- In a hand-worked oil switch, this lever on the handle's shaft stretches the spring that throws the contacts. If they stick, its end pushes a pivoted lever, the kicker, to force them.
- Datum: the shaft's axis, seen from the handle; angles from the right, counter-clockwise. The part swings from 10 to 170°.
- Shaft: 16 mm. Spring pin: 12 mm, 20 mm from the axis. Both are fixed to the part.
- The spring pulls up to 890 N on the pin, in a plane 22.5 mm from the part's front face, to the rear.
- Kicker: in the part's own plane, pivoted at x −82.5, y +35.9. Its struck edge runs 3 mm above a line through the pivot. At 170° that line must have been pushed to 56° below horizontal.
- Handle torque: 14 N m.
- Keep within 70 mm of the axis.
- In mineral oil; 600 a year.

Two holes and an outline make this a flat lever, so I laser-cut it from S235 plate, which welds well to shaft and pin. Tumbling takes off the burrs, and it is zinc plated with its welded neighbours.

The spring pulls well behind the plate and so bends it. With 5 mm plate, 28 mm wide, the lever to mid-thickness is 20 mm: 890 × 20 / (28 × 5² / 6) = 153 MPa in the web between the holes, against a yield of 235. Plate of 4 mm would reach 244.

The head is round, radius 14, centred 44 mm from the shaft, so it slides along the kicker's edge without a corner to catch. At 170° its centre lies 48.3 mm from the kicker's pivot, 35.7° below horizontal. The edge lies asin(17 / 48.3) = 20.6° further down: 56.3°, as asked. The tip reaches 58 mm. The holes are 16.2 and 12.2 mm, a slip fit for welding.

CAD program (build123d, mm):

```python
"""Switch crank."""

from math import atan2, degrees, dist
from build123d import *

CUT_PLAY = 0.2  # for what is let into a laser-cut opening
SHAFT_D = 16
LEVER_T = 5
CRANK_R = 20
TOGGLE_PIN_D = 12
CRANK_W = 28
CRANK_NOSE = 44
CUT = Mode.SUBTRACT
MIDDLE = ((0, 0),)


def circles(d, at=MIDDLE):
    with BuildSketch() as sketch:
        with Locations(*at):
            Circle(d / 2)
    return sketch.sketch


def slot(w, a, b):
    with BuildSketch() as sketch:
        with Locations(((a[0] + b[0]) / 2, (a[1] + b[1]) / 2)):
            SlotCenterToCenter(dist(a, b), w, rotation=degrees(atan2(b[1] - a[1], b[0] - a[0])))
    return sketch.sketch


def prism(sketch, start, end, along="Z", mode=Mode.ADD):
    """Extrudes a sketch between two places on an axis."""
    plane, sign = {"X": (Plane.YZ, 1), "Y": (Plane.XZ, -1), "Z": (Plane.XY, 1)}[along]
    extrude(plane.offset(sign * min(start, end)) * sketch, amount=abs(end - start), dir=plane.z_dir * sign, mode=mode)


def drill(d, start, end, at=MIDDLE, along="Z"):
    prism(circles(d, at), start, end, along, CUT)


with BuildPart() as crank:
    prism(slot(CRANK_W, (0, 0), (CRANK_NOSE, 0)), -LEVER_T, 0)  # its round head strikes the kicker
    drill(SHAFT_D + CUT_PLAY, -LEVER_T, 0)
    drill(TOGGLE_PIN_D + CUT_PLAY, -LEVER_T, 0, [(CRANK_R, 0)])

result = crank.part
```
